- Carries the force of a log grapple's hydraulic cylinder from the piston to an eye on one jaw.
- Datum: the gland's inner face, where the piston stops with the rod fully out. The eye's flat is then 264 mm away.
- The gland has a 36.04 mm bore, and a seal and a wiper for a 36 mm rod. It is 38 mm long; the stroke is 218 mm.
- The piston is 32 mm long and threaded M22 × 1.5. On the rod's side it has a recess, 25.2 mm wide and 3.1 mm deep, for a 21.5 × 2 O-ring.
- Pin to pin, the cylinder is 574 mm long when out.
- Load: 62 kN push, 42 kN pull.
- Wet bark and grit reach the rod.
- 150 a year.

Buckling is checked first. Taken as a plain 36 mm bar over the full 574 mm, the rod has an Euler load of about 515 kN. That would be 507 MPa, but S355 of this thickness yields at 345 MPa, so Johnson's formula applies: 345 × (1 − 345 / (4 × 507)) = 286 MPa, or about 290 kN, 4.7 times the push. So S355 is strong enough, and it welds well to the eye. The rod is turned, ground to 35.95 mm and hard-chromed against grit.

The pull goes through the M22 × 1.5 thread. Its root is 19.9 mm, or 311 mm², which gives 135 MPa. The push goes through a 33 mm shoulder onto the piston, at less than 190 MPa.

Between thread and shoulder is a smooth 22 mm spigot, 3 mm long. The O-ring sits on it and closes the oil's way along the thread.

A 4 mm taper behind the shoulder leads the rod into its seals. The other end has a 2 mm chamfer for the weld. Drawn in, 264 − 38 − 218 = 8 mm stay outside the gland, which keeps that weld clear.

The model, in build123d:

```python
"""Piston rod."""

from build123d import *

PIN_PLAY = 0.05
PIVOT_X = 240
CRANK_AT = (47, 48)
EYE_FLAT = 23
ROD_D = 36
STROKE = 218
EXTENDED = 2 * (PIVOT_X + CRANK_AT[0])
BASE_T = 10
BASE_SPIGOT = 4
PISTON_L = 32
PISTON_THREAD = 22
PISTON_PITCH = 1.5
ROD_SPIGOT = 3
RELIEF = 3.15
BARREL_FROM = EYE_FLAT + BASE_T
GLAND_FROM = BARREL_FROM + BASE_SPIGOT + PISTON_L + STROKE
ROD_L, ROD_TAIL = EXTENDED - EYE_FLAT - GLAND_FROM, PISTON_L - 2  # drawn in, the rod stands 8 out of the gland, clear of its eye's 6 mm fillet weld


def thread_root(thread, pitch):
    return thread / 2 - 0.7 * pitch


def piston_rod_profile():
    r, thread, root = (ROD_D - PIN_PLAY) / 2, PISTON_THREAD / 2, thread_root(PISTON_THREAD, PISTON_PITCH)
    return [(0, -ROD_TAIL), (root, -ROD_TAIL), (thread, 0.7 * PISTON_PITCH - ROD_TAIL), (thread, -ROD_SPIGOT - RELIEF), (root, -ROD_SPIGOT - RELIEF), (root, -ROD_SPIGOT), (thread, -ROD_SPIGOT),
            (thread, 0), (r - 1.5, 0), (r, 4), (r, ROD_L - 2), (r - 2, ROD_L), (0, ROD_L)]


profile = piston_rod_profile()

with BuildPart() as part:
    with BuildSketch(Plane.XZ):
        Polygon(*profile, align=None)
    revolve(axis=Axis.Z)

result = part.part
```
